We need the short supports that carry a robot's deck, and through it the arm's pedestal, above the welded steel chassis. Take the chassis top plate as z = 0; it is 6 mm thick, and the support joins it for good. The deck's underside is at z = 66. An M10 screw comes down through the deck on the support's axis and reaches 18 mm below that face.

A removable hood, 6 mm thick, is lowered over the supports and rests on the top plate. It has a 42 mm hole round each axis and must not catch.

The worst load comes from the arm at peak torque: 1.4 kN of pull or 1.7 kN of push along the axis. The robot works indoors. Eight supports per robot and 50 robots a year make 400.

The support is a plain column with a thread in its top, so I turn it from S235 bar, which welds straight to the steel chassis and is coated with it.

It is 66 mm long and 32 mm in diameter. In the hood's 42 mm hole that leaves 5 mm all round, enough to lower a large hood over eight of them. The circumference gives 100 mm of weld to the plate. The weld lies in that same gap, where the hood comes to rest, so it is a fillet with a 3 mm leg and no more, which leaves 2 mm all round at the foot. Its 2.1 mm throat gives 210 mm², and 1.4 kN of pull puts under 7 MPa on it. Tube would save little at this length and would need a threaded plug.

The M10 thread is 23 mm deep for a screw that reaches 18 mm, so the screw can't bottom before it clamps. The core hole runs on below the thread for the tap. At 1.7 kN the top face, about 630 mm² after chamfer and thread, sees under 3 MPa. Both ends have 1 mm chamfers.

The part in OpenSCAD (millimetres):

```openscad
// Deck post.

$fn = 96;

PITCH = [[2, 0.4], [2.5, 0.45], [3, 0.5], [4, 0.7], [5, 0.8], [6, 1], [8, 1.25], [10, 1.5], [12, 1.75]];
SKIRT_TOP = 222;
DECK_Z = 300;
DECK_T = 12;
DECK_POST_D = 32;

height = DECK_Z - DECK_T - SKIRT_TOP;
chamfer = 1;
eps = 0.01;


// A blind thread, with three pitches of its core hole and the drill's point below it.
module tapped(thread, depth) {
    pitch = lookup(thread, PITCH);
    core = (thread - pitch) / 2;
    floor_depth = depth + 3 * pitch;
    rotate_extrude()
        polygon([
            [0, -floor_depth - 0.6 * core],
            [core, -floor_depth],
            [core, -depth],
            [thread / 2, -depth],
            [thread / 2, eps],
            [0, eps]
        ]);
}


module post() {
    r = DECK_POST_D / 2;
    difference() {
        rotate_extrude()
            polygon([
                [0, 0],
                [r - chamfer, 0],
                [r, chamfer],
                [r, height - chamfer],
                [r - chamfer, height],
                [0, height]
            ]);
        translate([0, 0, height])
            tapped(10, 23);
    }
}


post();
```
